This sheet closes the underside of a food-dosing cabinet above three steaming pots. Datum: middle of the front edge, underside; sizes in mm, measured back from the front.

- Side panels at ±455.5. Front posts, 50 deep, stand on the sheet's front corners outside ±440.5. Cables pass behind 273.
- Hangs by M4 screws from side rails (±448; 83 and 243 back) and from a beam (±102 and ±307; 163 back).
- Three tipping scoops at 0 and ±205 fill openings in the front edge. Each is 83 wide, and reaches from 15.5 in front of the edge to 85.9 back at floor level. Its lip laps 5 under the floor on each side.
- The scoops' drive stands on top, held by 3.5 mm tapping screws: at -304, 36 and 86 back; at 267, 62 and 80 back.
- Two door latches, 10 across, pass through the front at ±90, 13 up, each pushed with up to 50 N.
- Steam below, crumbs above. 50 a year.

Steam and food call for stainless 304. One 1.5 mm sheet, cut by laser and folded once, holds every position without tooling.

The sheet is 909 mm wide and ends 271 mm back, which leaves the cable space free. The side panels stand 911 mm apart, and a sheet of that full width would have no gap to slide in between them. This one is 1 mm clear at each side; the rails and posts above cover these gaps. Its front edge is bent up 24 mm. That stiffens the long free edge and gives the latches a wall to pass through, with 10.5 mm holes 13 mm up.

Each scoop gets a notch 84 mm wide and 86.2 mm deep, which leaves 0.5 mm at each side and 0.3 mm behind. The notches cut through the bent edge too, because the scoops reach forward past it. The lips close the side gaps from below over most of their length.

Since the notches break the stiff edge into four lengths, the sheet hangs from eight screws. Four are at the sides, and four in a row across the middle carry it between and beside the notches. The 4.5 mm holes give the M4 screws play for the welded frame.

The part in build123d (millimetres):

```python
"""Cabinet floor. Hangs from the side rails and from a beam; each scoop (SHUTTER in the names) has a notch in its front edge.

The origin is the middle of the cabinet's back, on the room's floor; the front lies toward negative y.
The brief's datum is at (0, -313, 1255).
"""

from build123d import *

HALF = 457
SOFFIT = 1255
SKIN = 1.5
INSIDE = HALF - SKIN
SIDE_GAP = 1  # to each side panel, so that the sheet slides in between them
POT_X = (-205, 0, 205)
FLAT_THICK = 15
OPENING = INSIDE - FLAT_THICK  # half the width between the front posts
FLAT_X = INSIDE - FLAT_THICK / 2
UPPER_FRONT = -313
FLOOR_SCREW_Y = (-70, -230)
SERVICE_Y = (-42, -28)
UPPER_LATCH = (90, 1268)
BEAM_Y = -150
SHUTTER_Y = -242
SHUTTER_SERVO_X = -290
SHUTTER_END_X = 267
CHUTE_HALF = 42
CHUTE_REAR = 15.2
MOUNT_SCREWS = (-35, 15)
SHUTTER_SCREWS = [(SHUTTER_SERVO_X - 14, SHUTTER_Y + y) for y in MOUNT_SCREWS] + [(SHUTTER_END_X, SHUTTER_Y + y) for y in (-9, 9)]
FLOOR_BOLT_X = (-307, -102, 102, 307)
RIGHT = (1, 0, 0)
BACK = (0, 1, 0)
UP = (0, 0, 1)
CUT = Mode.SUBTRACT
ON = (Align.CENTER, Align.CENTER, Align.MIN)


def spot(at, z=UP, x=None):
    """The place whose z axis (and x axis) point as given."""
    return Plane(at, x_dir=x or (RIGHT if z[0] == 0 else BACK), z_dir=z).location


def plan(z):
    return Plane.XY.offset(z)  # drawn in x and y, built upward


def about(middle, half):
    return middle - half, middle + half


def corners(u, v, *radius):
    return [(u[i], v[j], *radius) for i, j in ((0, 0), (1, 0), (1, 1), (0, 1))]


def outline(points, plane=Plane.XY):
    """A face through the points; a third number rounds that corner."""
    with BuildSketch(plane) as sketch:
        Polygon(*[p[:2] for p in points], align=None)
        for u, v, radius in (p for p in points if len(p) == 3):
            fillet(sketch.vertices().sort_by_distance((u, v, 0))[0], radius)
    return sketch.sketch


def strip(line, t, radius):
    """Outline of a sheet t thick that lies left of a line, with this radius inside each bend."""
    ways = [(Vector(b) - Vector(a)).normalized() for a, b in zip(line, line[1:])]
    near, far = [], []
    for point, a, b in zip(line, ways[:1] + ways, ways + ways[-1:]):
        across = Vector(point) + Vector(-a.Y - b.Y, a.X + b.X) * (t / (1 + a.dot(b)))
        turn = a.cross(b).Z
        radii = [(), ()] if abs(turn) < 1e-9 else [(radius + t,), (radius,)][::1 if turn > 0 else -1]
        near.append((*point, *radii[0]))
        far.append((across.X, across.Y, *radii[1]))
    return near + far[::-1]


def slab(plane, points, thick, mode=Mode.ADD, taper=0):
    face = outline(points, plane).face()
    extrude(face if face.normal_at().dot(plane.z_dir) * thick > 0 else -face, abs(thick), taper=taper, mode=mode)


def rods(points, way, d, length, mode=Mode.ADD):
    with Locations(*[spot(p, way) for p in points]):
        Cylinder(d / 2, length, align=ON, mode=mode)


def holes(points, way, d, depth):
    rods(points, way, d, depth, CUT)


def flange(start, end, sheet_way, leg_way, high, t, relief=True):
    """Bends a leg up, on a radius of t, along the outer edge from start to end; reliefs free its two ends."""
    start, end = Vector(start), Vector(end)
    along, gap = Vector(sheet_way).cross(Vector(leg_way)), 2.5 * t
    first, long = (start if (end - start).dot(along) > 0 else end), (end - start).length
    plane = Plane(first, x_dir=sheet_way, z_dir=along)
    slab(plane, corners((0, gap), (0, t)), long, CUT)
    trim = gap if relief else 0
    slab(plane.offset(trim), strip([(0, high), (0, 0), (gap + t, 0)], t, t), long - 2 * trim)


with BuildPart() as floor:
    slab(plan(SOFFIT), corners(about(0, INSIDE - SIDE_GAP), (UPPER_FRONT, SERVICE_Y[0])), SKIN)
    flange((-OPENING, UPPER_FRONT, SOFFIT), (OPENING, UPPER_FRONT, SOFFIT), BACK, UP, 24, SKIN)
    holes([(x, UPPER_FRONT, UPPER_LATCH[1]) for x in about(0, UPPER_LATCH[0])], BACK, 10.5, SKIN)
    for x in POT_X:
        slab(plan(SOFFIT), corners(about(x, CHUTE_HALF), (UPPER_FRONT - 5, SHUTTER_Y + CHUTE_REAR), 0.5), 24, CUT)
    holes([(x, y, SOFFIT) for x in about(0, FLAT_X) for y in FLOOR_SCREW_Y] + [(x, BEAM_Y, SOFFIT) for x in FLOOR_BOLT_X], UP, 4.5, SKIN)
    holes([(x, y, SOFFIT) for x, y in SHUTTER_SCREWS], UP, 3.9, SKIN)

result = floor.part
```
